At the nose of a router spindle this part holds two 62 mm bearing outer rings in a 62.004 mm housing bore, against up to 500 N of forward pull. The rings begin 3 mm behind the housing's 85 mm face. A 50 mm locknut spins at 18,000 rpm through the middle.

On a 72 mm circle the housing has four M4 threads at 7, 97, 187 and 277 degrees, clockwise as seen from the front, an air outlet at 150 degrees and a 3 mm dowel, standing out 3 mm, at 345 degrees. Air arrives at 2 bar, and at most 70 l/min may be used. A dust cover in front, held by the same four screws, which pass through it and this part, has a 61.96 mm spigot, 1.8 mm long, and inside it a 55.96 mm sleeve 6.2 mm long; the ring space between them must be fed with this air. Chips and dust are all around. Yearly: 2,000.

Clamping comes first. The spigot is 61.96 mm in diameter and 3.02 mm long, ground to fit, so it meets the rings 0.02 mm before the flange closes. Four screws then share the 500 N pull, 125 N each, on top of the clamping force. Tightened to 3 N m, an M4 screw pulls with about 3 / (0.2 x 0.004) = 3,750 N, far more than its share.

The front face has a 62 mm recess, 5 mm deep, for the cover's spigot and the ring space. Behind it a 56 mm step takes the end of the sleeve and shuts that space. A 1.5 mm hole at 150 degrees meters the air, about 45 l/min at 2 bar, still to be tested. A slot 4 mm wide and 4 mm deep leads it inward to the ring space.

The bore is 50.6 mm: 0.3 mm all round the locknut, which makes a labyrinth without rubbing. A 2 mm groove widens it midway. A 3.2 mm hole over the dowel puts the orifice on the air outlet. The cap is turned from C45, drilled, slotted with a 4 mm end mill, and nickel-plated against rust with the fits masked.

The model, in OpenSCAD:

```openscad
// Bearing cap. z = 0 is its front face, against the dust cover, and z runs rearward:
// the housing's 85 mm face lies at z = 8.5. Angles run clockwise as seen from the front.

$fn = 96;

SLIP = 0.02;
NIP = 0.02;  // the spigot is ground to fit, so that the outer rings are clamped
EDGE = 0.3;
SEAM_EDGE = 0.15;
LEAD_IN = 0.5;
RING_D = 84;
CAP_L = 8.5;
FRAME_TURN = 7;
NOSE_CIRCLE = 72;
CAP_ANGLES = [for (a = [0:90:270]) a + FRAME_TURN];
AIR = 150;
PIN_D = 3;
DOWEL_ANGLE = 345;
FRONT_D = 62;  // 7007C
FRONT_LOCK_D = 50;
CAP_SPIGOT_L = 3;
CAP_SPIGOT_D = FRONT_D - 2 * SLIP;
LABYRINTH_D = FRONT_LOCK_D + 0.6;
PLENUM_D = 62;
PLENUM_BORE = 56;
PLENUM_L = 5;
SLEEVE_SEAT = PLENUM_L + 1.5;
CAP_END = CAP_L + CAP_SPIGOT_L + NIP;
AIR_SLOT_W = 4;
AIR_SLOT_DEEP = 4;
ORIFICE_D = 1.5;  // the orifice meters 45 l/min at 2 bar
RECESS_D = LABYRINTH_D + 3;
RECESS_Z = SLEEVE_SEAT + 1.5;
RECESS_W = 2;
eps = 0.01;

module half_section() {
    polygon([
        // outside
        [RING_D / 2 - SEAM_EDGE, 0],
        [RING_D / 2, SEAM_EDGE],
        [RING_D / 2, CAP_L - EDGE],
        [RING_D / 2 - EDGE, CAP_L],
        [CAP_SPIGOT_D / 2, CAP_L],
        [CAP_SPIGOT_D / 2, CAP_END - EDGE],
        [CAP_SPIGOT_D / 2 - EDGE, CAP_END],
        // labyrinth bore and its recess
        [LABYRINTH_D / 2 + EDGE, CAP_END],
        [LABYRINTH_D / 2, CAP_END - EDGE],
        [LABYRINTH_D / 2, RECESS_Z + RECESS_W],
        [RECESS_D / 2, RECESS_Z + RECESS_W],
        [RECESS_D / 2, RECESS_Z],
        [LABYRINTH_D / 2, RECESS_Z],
        [LABYRINTH_D / 2, SLEEVE_SEAT],
        // plenum
        [PLENUM_BORE / 2, SLEEVE_SEAT],
        [PLENUM_BORE / 2, PLENUM_L + SEAM_EDGE],
        [PLENUM_BORE / 2 + SEAM_EDGE, PLENUM_L],
        [PLENUM_D / 2, PLENUM_L],
        [PLENUM_D / 2, LEAD_IN],
        [PLENUM_D / 2 + LEAD_IN, 0]
    ]);
}

// Through holes in the flange, on the nose circle.
module drill(angles, d) {
    for (a = angles)
        rotate([0, 0, a])
            translate([NOSE_CIRCLE / 2, 0, -eps])
                cylinder(d = d, h = CAP_L + 2 * eps);
}

module air_slot() {
    rotate([0, 0, AIR])
        translate([0, 0, -eps])
            linear_extrude(AIR_SLOT_DEEP + eps)
                hull()
                    for (circle_d = [PLENUM_BORE, NOSE_CIRCLE])
                        translate([circle_d / 2, 0])
                            circle(d = AIR_SLOT_W);
}

difference() {
    rotate_extrude($fn = 240) half_section();
    air_slot();
    drill(CAP_ANGLES, 4.5);            // screws
    drill([AIR], ORIFICE_D);           // air
    drill([DOWEL_ANGLE], PIN_D + 0.2); // locator
}
```
